Four short supports join a waiter robot's arms to the plate under its upper tray. Each stands on a level steel arm tube, 20 mm in diameter with a 2 mm wall, which has an 8.2 mm hole in its top; heights are from the tube's axis. The plate is 4 mm thick, its underside is at 32 mm, and a countersunk M4 x 12 screw comes down through it. On the way up the support passes a 12.5 mm hole in the hand's cover at about 25 mm. The most heavily loaded one carries some 60 N, and the plate is taken off now and then for repair. That makes 800 a year.

The support is welded to a steel tube and has to hold a screw that is undone again, so I turn it from mild steel bar and tap it.

The tube's top is at 10 mm and the plate at 32, which fixes the body at 22 mm long. Twelve millimetres of diameter just pass the cover's hole and leave a 4 mm wall round the M4 thread.

An 8 mm spigot, 4 mm long, drops into the tube's hole. It locates the post for welding and reaches through the 2 mm wall. The flat shoulder rests on the tube's crown, and the weld fills the gap that opens to either side.

The screw reaches 8 mm below the plate. The thread is 10 mm deep and its core hole 12 mm, so the screw pulls the plate down before it bottoms. Everything is round on one axis, so the lathe finishes it apart from the weld.

The part in build123d (millimetres):

```python
"""Tray post, drawn upside down: z = 0 is the face under the plate, and the spigot points to +z. UPPER_TRAY_Z and CORE_Z (the tube's axis) are heights above the floor."""

from build123d import *

POST_D = 12
POST_SPIGOT = 8
UPPER_TRAY_Z = 1028
GRIP_STRIP = (300, 16, 1)  # rubber under the trays
CARRIER_T = 4
CARRIER_TOP = UPPER_TRAY_Z - GRIP_STRIP[2]
CARRIER_Z = CARRIER_TOP - CARRIER_T
CORE_D = 20
CORE_Z = 991
HIGH = (Align.CENTER, Align.CENTER, Align.MAX)


def turned(*profile):
    """The half section (radius, z) of a round piece, to be revolved about z."""
    with BuildSketch(Plane.XZ) as section:
        Polygon(*profile, align=None)
    return section.sketch


def tapped(place, d, pitch, depth):
    """A blind thread down from a place, its core hole three pitches deeper."""
    with Locations(place):
        Cylinder(d / 2, depth, align=HIGH, mode=Mode.SUBTRACT)
        Cylinder((d - pitch) / 2, depth + 3 * pitch, align=HIGH, mode=Mode.SUBTRACT)


UNDER = Rot(180, 0, 0)
POST_L = CARRIER_Z - CORE_Z - CORE_D / 2

r, spigot = POST_D / 2, POST_SPIGOT / 2
with BuildPart() as post:
    revolve(turned((0, 0), (r, 0), (r, POST_L), (spigot, POST_L), (spigot, POST_L + 3.5), (spigot - 0.5, POST_L + 4), (0, POST_L + 4)), Axis.Z)
    tapped(UNDER, 4, 0.7, 10)

result = post.part
```
